In a clockwork shutter, slow speeds come from making the drive ring push a toothed lever, which spins up a gear train. This part is that lever. Its datum is its pivot, seen from the film, with 0° toward the pinion.

Needs:
- Drive a pinion 12.0 mm away: 8 teeth, module 0.3, 20° pressure angle, profile shift +0.3, face 1.3 mm wide. The ratio is 9 to 1.
- Swing 21.8° clockwise from rest, and stay in mesh throughout.
- Carry a hard follower stud 5 mm from the pivot, at 130°. The stud has a 1.5 mm shank and a 2.6 mm shoulder, and hangs toward the front. Only its struck end is case-hardened; the end fixed in this part is soft enough to rivet.
- The ring strikes the stud 2.75 mm in front of this part, with an estimated peak of 175 N at most exposures.
- Sit on a staff with a 2.52 mm seat, 1.0 mm long.
- Turn 0.05 mm in front of a fixed plate, with nothing proud of the face toward the film.
- Little or no oil. 1,000 a year.

Nine times 8 teeth makes a 72-tooth wheel, but only a slice of it is ever used. The swing needs 21.8°; I cut teeth over 35°, which leaves a tooth or so spare at each end and keeps the moving mass low.

The centre distance is the standard one, 0.3 x 80 / 2 = 12 mm, so the pinion's shift of +0.3 is matched by -0.3 here. The blank is cut from 1 mm hard stainless spring steel 301, as thick as the staff's seat is long, and the teeth are hobbed.

The 2.5 mm bore presses onto the staff. A short finger runs from a hub of radius 2.1 to an end of radius 1.6 that holds the stud. The stud's shank goes through a 1.5 mm hole and is riveted into a 2 mm countersink and dressed flush, with 0.6 mm of steel left round the head.

As the blow lands in front of this part, it twists the finger as well as bending it. I count that as the weak spot, to be tested first. The same blow tips the stud with 175 x 2.75 = 481 N mm, which its soft riveted end has to hold, so that test must also show whether the rivet works loose.

CAD program (FreeCAD, mm):

```python
"""Sector, with its origin on its pivot and x toward the pinion. A place is (radius, angle) about the lens axis."""

import FreeCAD as App
import Part
from FreeCAD import Vector
from math import acos, atan2, cos, degrees, pi, radians, sin, tan

MODULE, SHIFT, BACKLASH, PINION_TEETH, SECTOR_TEETH = 0.3, 0.3, 0.03, 8, 72
SECTOR, SECTOR_ARM, SECTOR_SPAN, SECTOR_T, RETARD_R, ARBOR_R = (22.6, 13), 5, (-7.5, 27.5), 1, 19.65, 22.05
STAFF_SEAT = 2.5
FOLLOWER_D = 1.5
RIVET_D = 2


def polar(radius, angle):
    return Vector(radius * cos(radians(angle)), radius * sin(radians(angle)), 0)


def bearing(start, end):
    return degrees(atan2(end.y - start.y, end.x - start.x))


def corner(a, b, opposite):
    """The angle between two sides of a triangle."""
    return degrees(acos((a * a + b * b - opposite * opposite) / (2 * a * b)))


def meshing(driver, radius, teeth):
    """The place, at a radius, of the pinion that a wheel drives."""
    return radius, driver[1] + corner(driver[0], radius, MODULE * (teeth + PINION_TEETH) / 2)


def trailing(pivot, arm, radius):
    """The place, at a radius, of a follower that trails its pivot as the drive ring runs down."""
    return radius, pivot[1] - corner(pivot[0], radius, arm)


ARBOR = meshing(SECTOR, ARBOR_R, SECTOR_TEETH)
MESH = bearing(polar(*SECTOR), polar(*ARBOR))
SECTOR_PIN = trailing(SECTOR, SECTOR_ARM, RETARD_R + FOLLOWER_D / 2)
FINGER_ANGLE = bearing(polar(*SECTOR), polar(*SECTOR_PIN)) - MESH


def tip_radius(teeth, shift):
    return MODULE * (teeth / 2 + 1 + shift)


def tooth_flank(teeth, shift):
    """The radii and half angles of three points on an involute flank of 20 degrees."""
    base, root, tip = MODULE * teeth / 2 * cos(radians(20)), MODULE * (teeth / 2 - 1.25 + shift), tip_radius(teeth, shift)
    radii = (root, (root + tip) / 2, tip)
    involute = [tan(a) - a for a in (radians(20), *(acos(base / r) for r in radii))]
    half = [degrees((pi / 2 + 2 * shift * tan(radians(20)) - BACKLASH / MODULE) / teeth + involute[0] - i) for i in involute[1:]]
    return radii, half


def line(start, end):
    return Part.LineSegment(start, end).toShape()


def arc(start, middle, end):
    return Part.Arc(start, middle, end).toShape()


def plate(edges):
    return Part.Face(Part.Wire(edges)).extrude(Vector(0, 0, SECTOR_T))


def sector_fan(span, root):
    """The toothed fan of a sector, with x toward its pinion."""
    (foot, middle, tip), half = tooth_flank(SECTOR_TEETH, -SHIFT)
    start, end = span
    pitch = 360 / SECTOR_TEETH
    first, last = polar(root, sum(span) / 2 - 90), polar(root, sum(span) / 2 + 90)
    edges = [
        line(first, polar(tip - 2, start)),
        line(polar(tip - 2, start), polar(foot, start)),
    ]
    gap = start
    for k in range(round((end - start) / pitch)):
        a = start + (k + 0.5) * pitch
        edges += [
            arc(polar(foot, gap), polar(foot, (gap + a - half[0]) / 2), polar(foot, a - half[0])),
            arc(polar(foot, a - half[0]), polar(middle, a - half[1]), polar(tip, a - half[2])),
            arc(polar(tip, a - half[2]), polar(tip, a), polar(tip, a + half[2])),
            arc(polar(tip, a + half[2]), polar(middle, a + half[1]), polar(foot, a + half[0])),
        ]
        gap = a + half[0]
    edges += [
        arc(polar(foot, gap), polar(foot, (gap + end) / 2), polar(foot, end)),
        line(polar(foot, end), polar(tip - 2, end)),
        line(polar(tip - 2, end), last),
        line(last, first),
    ]
    return plate(edges)


def link(radius_a, length, radius_b):
    """Two round ends and the web between them, along x."""
    flare = degrees(acos((radius_a - radius_b) / length))
    far = Vector(length, 0, 0)
    a_low, a_high = polar(radius_a, -flare), polar(radius_a, flare)
    b_low, b_high = far + polar(radius_b, -flare), far + polar(radius_b, flare)
    return plate([
        line(a_low, b_low),
        arc(b_low, Vector(length + radius_b, 0, 0), b_high),
        line(b_high, a_high),
        arc(a_high, Vector(-radius_a, 0, 0), a_low),
    ])


finger = link(2.1, SECTOR_ARM, 1.6).rotated(Vector(0, 0, 0), Vector(0, 0, 1), FINGER_ANGLE)

pin = polar(SECTOR_ARM, FINGER_ANGLE)
sink = (RIVET_D - FOLLOWER_D) / 2

result = sector_fan(SECTOR_SPAN, 1.5).fuse(finger).removeSplitter()
result = result.cut(Part.makeCylinder(STAFF_SEAT / 2, SECTOR_T))
result = result.cut(Part.makeCylinder(FOLLOWER_D / 2, SECTOR_T, pin))
result = result.cut(Part.makeCone(FOLLOWER_D / 2, RIVET_D / 2, sink, pin + Vector(0, 0, SECTOR_T - sink)))

Part.show(result)
```
